Two of these arms carry rotors on a 41 g folding quadcopter: 400,000 a year. Datum: fold axis, x toward the rotor, z from the ground, mm.
- Post: 3.6 on the axis. A fixed face above, at z 21, has three notches at 57°, 177° and 297° when open: 0.5 deep, 50° flanks, 1.9 wide at radius 3.
- A spring lifts the root with 7.8 N.
- The arm swings 114° toward +y, between walls 3.4 from its centreline at each end.
- Motor: can 7 × 16, axis x 19, front face z 27.1, fitted from below. A 4.2 propeller neck turns above it.
- Cover below: joint z 18.3; it accepts a 9.5 spigot down to z 17.5, and a 1.4 × 4 screw at x 8.
- Two 0.6 leads run from motor to post and wind round it.
- Folding force at the rotor: 2 to 5 N. Thrust: 0.20 N.

Holding the arm is the hard part, since the spring gives only 7.8 N. Three teeth, 0.4 mm high with 50° flanks, stand on the root at a mean radius of 2.95 mm. Without friction they hold 7.8 × 2.95 × tan 50° = 27 mN m, or 1.4 N at the rotor. Friction should bring that into the range asked for; this is to be tested.

The arm is injection moulded in ABS. The motor slides up a 9.7 mm sleeve to a lip. The top 2.9 mm of the bore grips most, at 6.94 mm on the 7 mm can. From 5 mm below the lip, three ribs only guide it, so it presses in easily. The four sleeve windows run out through the sleeve's shoulder, so the mould needs no slides.

The beam is a channel open at the bottom, which lets the leads be laid in before the cover goes on. At the root they pass into a 1.4 mm high groove round the post.

The model, in build123d:

```python
"""Arm A."""

import functools
import math
from build123d import *

STOUT = 1
DRAFT, LEAD_IN = 1.5, 0.3
SCREW_L = 4
PILOT_D = 1.1
BOSS_D = 3.1
POST_D = 3.6
TEETH, TOOTH_R, TOOTH_H, TOOTH_W, TOOTH_RAMP = (60, 180, 300), (2.45, 3.45), 0.4, 0.9, 50  # face cam, open and folded; it would hold some 65 mN m (3.4 N at the rotor) with a friction coefficient of 0.37
ARM_L = 19
ARM_W = 6.8
ARM_TOP = 21
ARM_SEAM = 18.3
ARM_ROOF = ARM_TOP - STOUT
DRUM_R, ROOT_X, COLLAR_R, BULGE_X, BULGE_R = 4, 3.1, 5.8, 14.2, 4.4
COLLAR_RIBS, COLLAR_RIB_D = (-65, 65), 1.8
GROOVE_R, GROOVE_H, GROOVE_OPEN, GROOVE_LIP = 3, 1.4, (85, 225), 200  # the leads' way through the root, round the post; degrees from the arm
SLEEVE_R, SLEEVE_TOP, SLEEVE_HOLE_R, SPIGOT_R = 4.85, 28.3, 2.4, 4.75
SLEEVE_WINDOW_W, SLEEVE_WINDOW_Z, SPIGOT_Z = 2.9, 23, 17.5
SEAT_RIBS, SEAT_RELIEF_D, SEAT_RELIEF_Z = 3, 7.7, 22.1  # below its grip the can is guided by ribs
ARM_PAD, ARM_PAD_H = (6.2, 13.2, 4.8), 0.5  # from, to, width
ARM_SCREW_X, ARM_SCREW_Z = 8, 16.1
MOTOR_D = 7
MOTOR_TOP = SLEEVE_TOP - 1.2


def turned(point, degrees, about=(0, 0)):
    """A point of the plan, turned about z and then shifted."""
    c, s = math.cos(math.radians(degrees)), math.sin(math.radians(degrees))
    return (about[0] + c * point[0] - s * point[1], about[1] + s * point[0] + c * point[1], *point[2:])


def drafted(sketch, z0, z1, draft=DRAFT, edge=0):
    """The sketch at z0, narrowing toward z1, where its edge may be rounded."""
    with BuildPart() as part:
        faces = [Pos(0, 0, 0) * (f if f.normal_at().Z > 0 else -f) for f in sketch.faces()]
        extrude(faces, amount=abs(z1 - z0), taper=draft)
        if edge:
            fillet(part.edges().group_by(Axis.Z)[-1], edge)
    solid = part.part if z1 > z0 else part.part.mirror(Plane.XY)
    return solid.moved(Location((0, 0, z0)))


def pin(at, d, z0, z1, draft=0.5, edge=0, lead=0):
    """A round boss or core pin, d across at z0 and narrowing toward z1, where its edge may be rounded, or chamfered as a lead-in."""
    length, base = abs(z1 - z0), Plane((*at, z0), x_dir=(1, 0, 0), z_dir=(0, 0, z1 - z0))
    cone = Solid.make_cone(d / 2, d / 2 - length * math.tan(math.radians(draft)), length, base) if draft else Solid.make_cylinder(d / 2, length, base)
    tip = cone.edges().group_by(Axis.Z)[-1 if z1 > z0 else 0]
    return cone.fillet(edge, tip) if edge else cone.chamfer(lead, None, tip) if lead else cone


def lead_in(at, d, z, way, size=LEAD_IN):
    """The chamfer in the mouth of a hole that runs up (1) or down (-1) from z."""
    return pin(at, d + 2 * size, z, z + way * (size + 0.1), 45)


def bar(x, y, z0, z1, draft=0.5, radius=0):
    """A rib or pocket over the ranges x and y at z0, narrowing toward z1."""
    with BuildSketch() as plan:
        with Locations((sum(x) / 2, sum(y) / 2)):
            size = abs(x[1] - x[0]), abs(y[1] - y[0])
            RectangleRounded(*size, radius) if radius else Rectangle(*size)
    return drafted(plan.sketch, z0, z1, draft)


def cam_tooth(radii=TOOTH_R, rise=TOOTH_H, spread=0):
    """A tooth on the arm's root, along x from the pivot; with a spread in degrees, the notch in which it can turn so far."""
    foot = TOOTH_W + 2 * TOOTH_H / math.tan(math.radians(TOOTH_RAMP))
    with BuildPart() as tooth:
        for r in radii:
            with BuildSketch(Plane.YZ.offset(r)), Locations((0, ARM_TOP)):
                Trapezoid(foot + 2 * r * math.tan(math.radians(spread / 2)), rise, TOOTH_RAMP, align=(Align.CENTER, Align.MIN))
        loft(ruled=True)
    return tooth.part


def arm_plan():
    with BuildSketch() as plan:
        Circle(DRUM_R)
        Rectangle(ARM_L, ARM_W, align=(Align.MIN, Align.CENTER))
        with Locations((BULGE_X, 0)):
            Circle(BULGE_R)
        with Locations((ARM_L, 0)):
            Circle(COLLAR_R)
        fillet([v for v in plan.vertices() if DRUM_R < v.X < ARM_L and abs(v.Y) > 1], 1.5)
    return plan.sketch


def arm_channel(z0, z1):
    """The way of the motor leads, from the pod to the solid root."""
    with BuildSketch() as plan:
        with Locations((ROOT_X, 0)):
            Rectangle(BULGE_X - ROOT_X - 0.3, ARM_W - 2 * STOUT, align=(Align.MIN, Align.CENTER))
        with Locations((BULGE_X, 0)):
            Circle(BULGE_R - STOUT)
    return drafted(plan.sketch, z0, z1)


def groove_mouth():
    """Where the leads leave the root, and wind onto the post as the arm folds: the body's lug round the post covers them all the way."""
    first, last = GROOVE_OPEN
    tip = GROOVE_R / math.cos(math.radians(last - GROOVE_LIP))
    with BuildSketch() as plan:
        Polygon((0, 0), turned((2.45, 0), first), (5.1, ARM_W / 2 + 0.25), turned((7, 0), 75), turned((7.5, 0), 145),
                turned((6, 0), GROOVE_LIP), turned((tip, 0), GROOVE_LIP), turned((GROOVE_R - 0.1, 0), last), align=None)
    return drafted(plan.sketch, ARM_SEAM, ARM_SEAM + GROOVE_H, 3)


def lead_groove():
    """A closed tunnel leads from the channel round the side of the post that shows when the arm is folded."""
    with BuildPart() as groove:
        with BuildSketch(Plane.XY.offset(ARM_SEAM)):
            Circle(GROOVE_R)
            Polygon((0, 0), turned((9, 0), -30), turned((9, 0), 45), turned((9, 0), GROOVE_OPEN[0] + 40), align=None, mode=Mode.SUBTRACT)
            with Locations((1.5, STOUT + 0.05 - ARM_W / 2)):
                Rectangle(ROOT_X - 1, 1.3, align=(Align.MIN, Align.MIN))
        extrude(amount=GROOVE_H)
        add(groove_mouth())
    return groove.part


def collar_ribs(z1):
    return [pin(turned((COLLAR_R - 0.5, 0), a, (ARM_L, 0)), COLLAR_RIB_D, ARM_SEAM, z1, DRAFT, 0.3) for a in COLLAR_RIBS]


def sleeve_windows():  # they run out through the shoulder, so that no slide is needed
    with BuildPart() as window:
        with BuildSketch(Plane.YZ.offset(2)) as outline:
            with Locations((0, SLEEVE_WINDOW_Z)):
                Trapezoid(SLEEVE_WINDOW_W, 7, 93, align=(Align.CENTER, Align.MIN))
            fillet(outline.vertices().group_by(Axis.Y)[0], 0.4)
        extrude(amount=4)
        add(pin((0, 0), MOTOR_D - 0.05, SLEEVE_WINDOW_Z - 0.5, SLEEVE_TOP + 2, 2.2), mode=Mode.SUBTRACT)
    return [window.part.moved(Location((ARM_L, 0, 0), (0, 0, a))) for a in (45, 135, 225, 315)]


@functools.cache
def make_arm_a():
    pod = (ARM_L, 0)
    with BuildSketch() as pad:
        with Locations(((ARM_PAD[0] + ARM_PAD[1]) / 2, 0)):
            RectangleRounded(ARM_PAD[1] - ARM_PAD[0], ARM_PAD[2], 1.8)
    with BuildPart() as relief:
        add(pin((0, 0), SEAT_RELIEF_D, SPIGOT_Z, SEAT_RELIEF_Z))
        with PolarLocations(0, SEAT_RIBS):
            add(bar((2.5, 4.5), (-0.55, 0.55), SEAT_RELIEF_Z, SPIGOT_Z), mode=Mode.SUBTRACT)
    with BuildPart() as arm:
        add(drafted(arm_plan(), ARM_SEAM, ARM_TOP, edge=0.4))
        add(drafted(pad.sketch, ARM_TOP - 0.1, ARM_TOP + ARM_PAD_H, 10, 0.35))
        add(collar_ribs(ARM_TOP - 0.5))
        add([arm_channel(ARM_SEAM, ARM_ROOF), lead_groove()], mode=Mode.SUBTRACT)
        with PolarLocations(0, len(TEETH), TEETH[0]):
            add(cam_tooth())
        with BuildSketch(Plane.XY.offset(ARM_TOP)):  # groove round the outer half of the sleeve
            with Locations(pod):
                Circle(SLEEVE_R + 0.35)
            split(bisect_by=Plane.YZ.offset(ARM_L - 0.5))
        extrude(amount=-0.6, mode=Mode.SUBTRACT)
        add(pin(pod, 2 * SLEEVE_R, ARM_ROOF + 0.1, SLEEVE_TOP, 1, 1))
        add([pin(pod, 2 * SPIGOT_R + 0.04, ARM_TOP - 0.7, SPIGOT_Z), pin((ARM_SCREW_X, 0), BOSS_D, ARM_TOP - 0.5, ARM_SCREW_Z + STOUT)])
        with BuildSketch(Plane.XZ.shift_origin((*pod, 0))):  # seat of a 7 mm motor can: lead-in, draft, grip and lip
            grip = MOTOR_D / 2 - 0.03
            Polygon((0, SPIGOT_Z), (grip + 0.2, SPIGOT_Z), (grip + 0.075, SPIGOT_Z + 0.4), (grip, MOTOR_TOP - 2.9), (grip, MOTOR_TOP), (SLEEVE_HOLE_R, MOTOR_TOP),
                    (SLEEVE_HOLE_R - 0.03, SLEEVE_TOP), (0, SLEEVE_TOP), align=None)
        revolve(axis=Axis((*pod, 0), (0, 0, 1)), mode=Mode.SUBTRACT)
        add([*sleeve_windows(), relief.part.moved(Location((*pod, 0)))], mode=Mode.SUBTRACT)
        add([pin((0, 0), POST_D + 0.2, ARM_SEAM, ARM_TOP + 0.1), pin((ARM_SCREW_X, 0), PILOT_D, ARM_SCREW_Z + STOUT, ARM_SCREW_Z + SCREW_L + 0.5)], mode=Mode.SUBTRACT)
        add(lead_in((0, 0), POST_D + 0.15, ARM_TOP, -1), mode=Mode.SUBTRACT)
    return arm.part


result = make_arm_a()
```
